This block is the fixed middle of an air gripper. From the middle of its underside, with x along the stroke and y rearward, two 22 mm pistons run at y ±13.5, z 35, between end caps whose inner faces lie at x ±15. Two 10 mm toothed rods at y ±13, z 9.5 mesh with a 19.2 mm gear on the vertical centre line. The front one carries a magnet, read by two 5 x 5 x 25 mm switches in the front face.

A robot plate bolts to the top (y 0) or rear with M5 screws at x ±10 and ±27, and 8 mm sleeves at ±27. Its air holes meet the top at x ±19.5, y -6.5; M5 hose ports are needed in front. Left air opens both jaws and right air closes them, though the pistons run in opposite directions. The closed jaws stop at x ±39. Pressure reaches 8 bar, among coolant; 500 are needed a year.

Five hundred a year do not repay a casting die, so the block is milled from 6061-T6, bored, honed and hard anodised. It measures 76 x 56 x 49 mm, which leaves 5 mm between the piston tracks and 3 mm above them. Where it holds pressure, the wall above the bores is thinnest, 1.8 mm, under the seals of the air holes, where 8 bar gives about 0.8 x 11.3 / 1.8 = 5 MPa.

Beyond x ±16 the bores widen to 22.6 mm behind a 30 degree ramp. The air drillings enter there, away from the pistons' tracks. Two galleries, at z 26 and 21.5, carry each port's air across to the opposite end of the rear cylinder.

The top threads stand in the web between the cylinders, where their drillings leave 0.7 to 1 mm of wall to the bores. The rear ones, at z 20, pass between cylinder and toothed rod. Each switch slot has a wide end for laying the switch in, and lips that hold it once it has slid along.

CAD program (CadQuery, mm):

```python
"""Body."""

import math
import cadquery as cq

PITCH = {2.5: 0.45, 3: 0.5, 4: 0.7, 5: 0.8}  # ISO metric coarse threads
DRILL_POINT = 140
LEAD = 0.3  # lead-in of small seats
COAT = 0.025  # hard anodising, which closes a bore and swells a shaft by its thickness; coated fits are drawn as cut, with room for it
CORD_DEPTH = 1.15
BODY_L, BODY_W, BODY_H = 76, 56, 49
EDGE = 1.5  # chamfer on all edges of body and jaws
END, SIDE = BODY_L / 2, BODY_W / 2
CYL_Y, CYL_Z, BORE = 13.5, 35, 22
CAP_BORE, TRACK_X = 22.6, 16  # beyond the piston's track the bore is wider than the seal's free lips, and the air ways enter there
BORE_LEAD, TRACK_LEAD, BORE_LEAD_ANGLE = 0.6, 0.45, 30  # lead-ins for the O-rings and for the piston seal
RACK_Y, RACK_Z = 13, 9.5
HANG_D, HANG_DEPTH, HANG_Y, HANG_Z = 2.5, 3, -25, 44.5  # plain holes for the prongs of the anodising rack; empty in use
SLOT_W, SLOT_DEPTH = 4.5, 6.5
NEST_W, NEST_L, NEST_R = 5.5, 26, 2
SLOT_STEP = 3  # above and below the front rack's axis
SLOTS = [(1, -1), (-1, 1)]  # above or below, and the end with the nest
CHANNEL_H, CHANNEL_END = 5.2, 24  # the undercut behind the lips, from the nest to this far past the middle
CHANNEL_W = 6  # its width is the smallest T-slot cutter's
CHANNEL_RIB = 0.8  # left between a channel and the other slot's nest
CHANNEL_STEP = (NEST_W + CHANNEL_W) / 2 + CHANNEL_RIB - SLOT_STEP
MOUNT_THREAD, MOUNT_DEPTH = 5, 8.5
MOUNT_X, MOUNT_INNER_X, MOUNT_REAR_Z = 27, 10, 20  # one row, clear of the bores; the outer threads have centring seats
MOUNT_SLEEVE = 8
SLEEVE_SEAT = 2
PORT_X, PORT_Z = 19.5, 21.5
PORT_THREAD, PORT_DEPTH = 5, 8  # M5 pneumatic port, in a flat face for a fitting's gasket
DIRECT_Y, DIRECT_SEAT, DIRECT_TAPPED = -6.5, 9, 4  # direct ports: an O-ring seat, and a plug's thread that ends above the cylinder
FEED = 2.5  # risers and cross drillings
GALLERY_THREAD = 4  # the galleries have its core size
OPEN_Y, CLOSE_Y = 0.5, 5  # the two risers from the underside, and the galleries that they meet
OPEN_Z, CLOSE_Z = 26, PORT_Z  # heights of the galleries
CLOSE_RISER = 30  # up into the rear cylinder
FEED_THREAD = 3
FEED_TAPPED = 5.6
GALLERY_TAPPED = 7
ROD_CLEAR = 10.5  # wherever a rod passes without touching
BUSH_D = 12
BUSH_L = 10
WIPER_D, WIPER_L = 14, 3  # pressed into an open seat, over the end of the fitted rod
CAP_FLANGE_L = 2
CAP_SEAT, CAP_GROOVE, CAP_SLOT, CAP_EDGE = 24, 25.2, 1.3, 1.8  # DIN 472 bore, groove and edge
CAP_SUNK = CAP_EDGE + CAP_SLOT
PINION_W = 5.6
PINION_PLAY = 0.1
CHAMBER = 20  # the cover seals here, so that its O-ring passes the circlip's wider bore untouched
CHAMBER_TOP = RACK_Z + PINION_W / 2 + PINION_PLAY
SPIGOT = 6
SPIGOT_L = 5
SPIGOT_SEAT_TOP = CHAMBER_TOP + SPIGOT_L + 0.5
SPIGOT_DRILL, SPIGOT_DRILL_TOP = 5.8, SPIGOT_SEAT_TOP + 0.6  # ahead of the reamer
COVER_SEAT, COVER_GROOVE, COVER_SLOT, COVER_EDGE = 21, 22, 1.1, 1.5  # DIN 472 bore, groove and edge
COVER_SUNK = COVER_EDGE + COVER_SLOT
COVER_SHOULDER = CHAMBER_TOP - COVER_SUNK
TOP, BOTTOM, FRONT, REAR, RIGHT, LEFT = (0, 0, 1), (0, 0, -1), (0, -1, 0), (0, 1, 0), (1, 0, 0), (-1, 0, 0)


def core(thread):
    return round(thread - PITCH[thread], 2)


def core_depth(thread, depth):
    return depth + 2 * PITCH[thread]


def point_length(d):
    return d / 2 / math.tan(math.radians(DRILL_POINT / 2))


def on(face, *points):
    """Places for holes that enter a face with this normal."""
    return [cq.Location(cq.Plane(p, normal=face)) for p in points]


def cut_at(part, tool, places):
    """Cuts a tool, which points down from z = 0, into the part at each place."""
    for place in places:
        part = part.cut(tool.val().moved(place))
    return part


def drilled(d, depth):
    return (
        cq.Workplane("XZ")
        .polyline([(0, 0), (d / 2, 0), (d / 2, -depth), (0, -depth - point_length(d))])
        .close()
        .revolve(360, (0, 0), (0, 1))
    )


def tapped(thread, depth):
    return drilled(core(thread), core_depth(thread, depth)).union(seat(thread, depth, lead=0))


def seat(d, depth, lead=LEAD, angle=45):
    """A flat-bottomed bore with a lead-in."""
    if not lead:
        return cq.Workplane("XY").circle(d / 2).extrude(-depth)
    mouth = d / 2 + lead * math.tan(math.radians(angle))
    return (
        cq.Workplane("XZ")
        .polyline([(0, 0), (mouth, 0), (d / 2, -lead), (d / 2, -depth), (0, -depth)])
        .close()
        .revolve(360, (0, 0), (0, 1))
    )


def rod_exit():
    """The seats of a wiper and of the bush behind it."""
    return seat(WIPER_D, WIPER_L).union(seat(BUSH_D, BUSH_L).translate((0, 0, -WIPER_L)))


def chamfered_block(length, width, height):
    """The block of body and jaws, standing on z = 0; its chamfers meet in mitres."""
    block = cq.Workplane("XY").box(length, width, height, centered=(True, True, False))
    return (
        block.edges("|Z").chamfer(EDGE)
        .intersect(block.edges("|Y").chamfer(EDGE))
        .intersect(block.edges("|X").chamfer(EDGE))
    )


body = chamfered_block(BODY_L, BODY_W, BODY_H)

# cylinders, rack bores and air galleries
for d, points in (
    (BORE + COAT, [(-CYL_Y, CYL_Z), (CYL_Y, CYL_Z)]),
    (ROD_CLEAR, [(-RACK_Y, RACK_Z), (RACK_Y, RACK_Z)]),
    (core(GALLERY_THREAD), [(OPEN_Y, OPEN_Z), (CLOSE_Y, CLOSE_Z)]),
):
    body = body.cut(cq.Workplane("YZ").pushPoints(points).circle(d / 2).extrude(END, both=True))

cylinder_end = (
    seat(CAP_SEAT, CAP_SUNK + CAP_FLANGE_L)
    .union(seat(CAP_GROOVE, CAP_SLOT, lead=0).translate((0, 0, CAP_SLOT - CAP_SUNK)))
    .union(
        seat(CAP_BORE + COAT, END - CAP_SUNK - CAP_FLANGE_L - TRACK_X, lead=BORE_LEAD, angle=BORE_LEAD_ANGLE)
        .translate((0, 0, -CAP_SUNK - CAP_FLANGE_L))
    )
    .union(seat(BORE + COAT, TRACK_X, lead=TRACK_LEAD, angle=BORE_LEAD_ANGLE).translate((0, 0, TRACK_X - END)))
)
for x, face in ((END, RIGHT), (-END, LEFT)):
    body = cut_at(body, cylinder_end, on(face, (x, -CYL_Y, CYL_Z), (x, CYL_Y, CYL_Z)))
    body = cut_at(body, rod_exit(), on(face, (x, -RACK_Y, RACK_Z), (x, RACK_Y, RACK_Z)))
    body = cut_at(body, seat(GALLERY_THREAD, GALLERY_TAPPED, lead=0), on(face, (x, OPEN_Y, OPEN_Z), (x, CLOSE_Y, CLOSE_Z)))
    body = cut_at(body, drilled(HANG_D, HANG_DEPTH), on(face, (x, HANG_Y, HANG_Z)))

# gear chamber
chamber = (
    seat(COVER_SEAT, COVER_SUNK)
    .union(seat(COVER_GROOVE, COVER_SLOT, lead=0).translate((0, 0, COVER_SLOT - COVER_SUNK)))
    .union(seat(CHAMBER, COVER_SHOULDER, lead=BORE_LEAD, angle=BORE_LEAD_ANGLE).translate((0, 0, -COVER_SUNK)))
    .union(drilled(SPIGOT_DRILL, SPIGOT_DRILL_TOP))
    .union(seat(SPIGOT, SPIGOT_SEAT_TOP - CHAMBER_TOP).translate((0, 0, -CHAMBER_TOP)))
)
body = cut_at(body, chamber, on(BOTTOM, (0, 0, 0)))

# sensor slots, and the channels behind their lips
for side, end in SLOTS:
    slot = (
        cq.Workplane("XZ", origin=(0, -SIDE, RACK_Z + side * SLOT_STEP))
        .rect(BODY_L, SLOT_W)
        .extrude(-SLOT_DEPTH)
    )
    nest = (
        cq.Workplane("XZ", origin=(end * END, -SIDE, RACK_Z + side * SLOT_STEP))
        .rect(2 * NEST_L, NEST_W)
        .extrude(-SLOT_DEPTH)
        .edges("|Y")
        .fillet(NEST_R)
    )
    channel = (
        cq.Workplane("XZ", origin=(end * END, SLOT_DEPTH - SIDE, RACK_Z + side * CHANNEL_STEP))
        .slot2D(2 * (END + CHANNEL_END) + CHANNEL_W, CHANNEL_W)
        .extrude(CHANNEL_H)
    )
    body = body.cut(slot).cut(nest).cut(channel)

# each side port, its cross drilling, and the direct port that meets it through the front cylinder
direct_port = (
    drilled(FEED, BODY_H - PORT_Z)
    .union(seat(FEED_THREAD, DIRECT_TAPPED, lead=0))
    .union(seat(DIRECT_SEAT, CORD_DEPTH, lead=0))
)
for x, y in ((-PORT_X, OPEN_Y), (PORT_X, CLOSE_Y)):
    side_port = tapped(PORT_THREAD, PORT_DEPTH).union(drilled(FEED, SIDE + y))
    body = cut_at(body, side_port, on(FRONT, (x, -SIDE, PORT_Z)))
    body = cut_at(body, direct_port, on(TOP, (x, DIRECT_Y, BODY_H)))

# the crossing to the rear cylinder, whose piston runs the other way
for face, point, depth in (
    (BOTTOM, (-PORT_X, OPEN_Y, 0), OPEN_Z),
    (BOTTOM, (-PORT_X, CLOSE_Y, 0), CLOSE_RISER),
    (REAR, (PORT_X, SIDE, OPEN_Z), SIDE - OPEN_Y),
):
    body = cut_at(body, drilled(FEED, depth).union(seat(FEED_THREAD, FEED_TAPPED, lead=0)), on(face, point))

# the two mounting sides
for face, y, z in ((TOP, 0, BODY_H), (REAR, SIDE, MOUNT_REAR_Z)):
    threads = [(s * x, y, z) for x in (MOUNT_X, MOUNT_INNER_X) for s in (-1, 1)]
    body = cut_at(body, tapped(MOUNT_THREAD, MOUNT_DEPTH), on(face, *threads))
    body = cut_at(body, seat(MOUNT_SLEEVE, SLEEVE_SEAT), on(face, (-MOUNT_X, y, z), (MOUNT_X, y, z)))

result = body
```
